A belt idler hangs below a 1.2 mm steel sheet on an M5 screw, and something must hold it at the right depth. Datum: the sheet's underside, on the screw's axis.

The idler's fixed hub is 7 mm across and its upper face must lie 15.4 mm down. The idler's flange, 16 mm across, turns around it and starts 0.3 mm lower. The screw passes the sheet in a slot 5.3 mm wide and 8.3 mm long, and is shifted up to 1.5 mm either way from the slot's middle to tension the belt before it is tightened.

The belt pulls sideways with 40 N, 20.2 mm down. The idler must neither tilt nor rub. 4,000 a year.

The slot decides the width. With the screw at one end of its travel, the slot's far end is 5.65 mm from the axis. An ordinary 8 mm tube would end inside the slot on that side, with no sheet there to bear on, while a 16 mm seat covers the slot in every position.

The wide seat also resists the tilt. The belt's moment is 40 × 20.2 = 808 N mm, so about 400 N of clamping (808 / 2, as an eighth of the width is 2 mm) keeps the 16 mm face closed, far less than an M5 screw gives.

The other end must touch only the fixed hub, so it steps down to a nose 7 mm across and 1 mm long. The turning flange then has 1.3 mm of air. Overall length is 15.4 mm and the bore 5.1 mm. It is turned, drilled and parted in one chucking from 16 mm aluminium bar, whose outside is used as it comes.

The model, in FreeCAD:

```python
"""Idler spacer. Its nose lies on the idler's hub, at z = 0."""

import FreeCAD as App
import Part
from FreeCAD import Vector

BED_TOP = 46
BED_T = 1.2  # sheet
PROFILE = 20
HUB = 11
SPACER_BORE = 5.1
SPACER_EDGE = 0.2
Y_SPACER = 8
PULLEY_FACE = 7
PULLEY_FLANGE = 1
IDLER_W = PULLEY_FACE + 2 * PULLEY_FLANGE + 0.6
RAIL_Z = BED_TOP - 2 * BED_T - PROFILE / 2
IDLER_SEAT, IDLER_HUB, IDLER_NOSE = 16, 7, 1  # the wide seat spreads the belt's moment into the sheet
SLIDER_TOP = RAIL_Z - HUB / 2 - Y_SPACER
BELT_Z = SLIDER_TOP + 4.5
IDLER_SPACER = BED_TOP - BED_T - BELT_Z - IDLER_W / 2

spacer = Part.makeCylinder(IDLER_SEAT / 2, IDLER_SPACER - IDLER_NOSE, Vector(0, 0, IDLER_NOSE))
spacer = spacer.makeChamfer(SPACER_EDGE, [e for e in spacer.Edges if isinstance(e.Curve, Part.Circle)])
spacer = spacer.fuse(Part.makeCylinder(IDLER_HUB / 2, IDLER_NOSE))
spacer = spacer.cut(Part.makeCylinder(SPACER_BORE / 2, IDLER_SPACER + 2, Vector(0, 0, -1)))

result = spacer.removeSplitter()
Part.show(result)
```
